- Drives the single gear of a small solar toy.
- Datum: the motor's front face, with distances along its shaft.
- Motor shaft: 0.8 mm across, 4.6 mm long. A child pushes the piece on by hand, once, and must not be able to jam it against the motor.
- Mating gear: 22 teeth, module 0.4, 20 degrees, profile shift -0.3, tips 9.32 mm across, teeth thinned by 0.12 mm for backlash. Its teeth lie from 2.5 to 3.7 mm; its axis is 5.8 mm from the motor's.
- Room: a 4.6 mm hole in a wall over the first 1.1 mm; another wall at 6.2 mm.
- 12,000 rpm; 0.07 mN m at stall; no lubricant.
- 200,000 a year.

The centre distance sets the tooth count: 5.8 = 0.4 x (7 + 22) / 2. Seven teeth is few, so the profile is shifted by +0.3 to match the gear. That thickens the teeth and leaves a root 1.96 mm across, with 0.55 mm of wall round the bore.

The bore is blind and 4.2 mm deep. The shaft bottoms in it while the piece is still 0.4 mm off the motor, so a hard push does no harm. Three small ribs in the bore, 0.08 mm high, crush as it goes on and take up the moulding scatter. They need room for that: in a bore of 0.79 mm, 0.01 mm less than the shaft, the plastic would have nowhere to go, and the push would grow with every hundredth that the bore came out small. So the bore is 0.86 mm across between the ribs: each bites 0.05 mm, with 0.03 mm free all round the shaft.

The piece is 5 mm long, so it covers the gear's face and ends 0.8 mm short of the wall. A collar 4 mm across surrounds the open end, where the shaft enters, and passes through the 4.6 mm hole.

Acetal runs dry and moulds such small teeth well. At stall the tooth force is only 0.07 / 1.4 = 0.05 N.

The model, in CadQuery:

```python
"""Pinion. z = 0 is its open end, 0.4 mm in front of the motor's front face; +z points away from the motor.

MOTOR_X and PINION_X count from a point 8.5 mm behind that face.
"""

from math import acos, cos, pi, radians, sin, tan
import cadquery as cq

LEAD_IN = 0.3  # the depth of the bore's flared mouth
MODULE = 0.4
PINION_TEETH = 7
SHIFT = 0.3
DEDENDUM = 1.35
UNDERCUT = 0.04
MOTOR_X = 8.5
SPINDLE_L = 4.6
PINION_X, PINION_L, PINION_TIP, PINION_COLLAR, PINION_BORE = 8.9, 5.0, 3.8, (4.0, 1.2), 0.86
PINION_SEAT = MOTOR_X + SPINDLE_L - PINION_X  # its bore is blind: pushed fully on, its collar stays clear of the can
PINION_RIB = 0.08  # crush ribs in its bore, which clears the 0.8 shaft between them: it is pressed on once


def turned(profile):
    """A round feature: (radius, distance) points, revolved about the z axis."""
    points = [(0, profile[0][1]), *profile, (0, profile[-1][1])]
    return cq.Workplane("XZ").polyline(points).close().revolve(360, (0, 0), (0, 1))


def bore(d, depth):
    """A plain hole with a lead-in at its mouth."""
    return turned([(d / 2 + LEAD_IN * 0.6, 0), (d / 2, LEAD_IN), (d / 2, depth)])


def teeth(count, shift, tip_d, undercut=0.0):
    """Involute teeth of 20 degrees, one of them on +x."""
    pitch_r, angle = MODULE * count / 2, radians(20)
    base_r, root_r = pitch_r * cos(angle), pitch_r - MODULE * (DEDENDUM - shift)
    half = MODULE * (pi / 2 + 2 * shift * tan(angle)) / (2 * pitch_r) + tan(angle) - angle
    root = half - undercut / root_r
    radii = [base_r + (tip_d / 2 - base_r) * k / 4 for k in range(5)]
    involute = [(r, half - tan(acos(base_r / r)) + acos(base_r / r)) for r in radii]

    def at(r, a, k=0):
        a += 2 * pi * k / count
        return r * cos(a), r * sin(a)

    wheel = cq.Workplane("XY").moveTo(*at(root_r, -root))
    for k in range(count):
        wheel = (
            wheel.lineTo(*at(base_r, -half, k))
            .spline([at(r, -a, k) for r, a in involute[1:]], includeCurrent=True)
            .threePointArc(at(tip_d / 2, 0, k), at(*involute[-1], k))
            .spline([at(r, a, k) for r, a in involute[-2::-1]], includeCurrent=True)
            .lineTo(*at(root_r, root, k))
            .threePointArc(at(root_r, pi / count, k), at(root_r, 2 * pi / count - root, k))
        )
    return wheel.close()


rib = turned([(PINION_RIB / 4, LEAD_IN + 0.05), (PINION_RIB, 2 * LEAD_IN), (PINION_RIB, PINION_SEAT)]).val()
ribs = cq.Workplane("XY").polarArray(PINION_BORE / 2, 45, 360, 3).eachpoint(lambda loc: rib.moved(loc))

result = (
    teeth(PINION_TEETH, SHIFT, PINION_TIP, undercut=UNDERCUT)
    .extrude(PINION_L)
    .union(cq.Workplane("XY").circle(PINION_COLLAR[0] / 2).extrude(PINION_COLLAR[1]))
    .cut(bore(PINION_BORE, PINION_SEAT))
    .union(ribs)
)
```
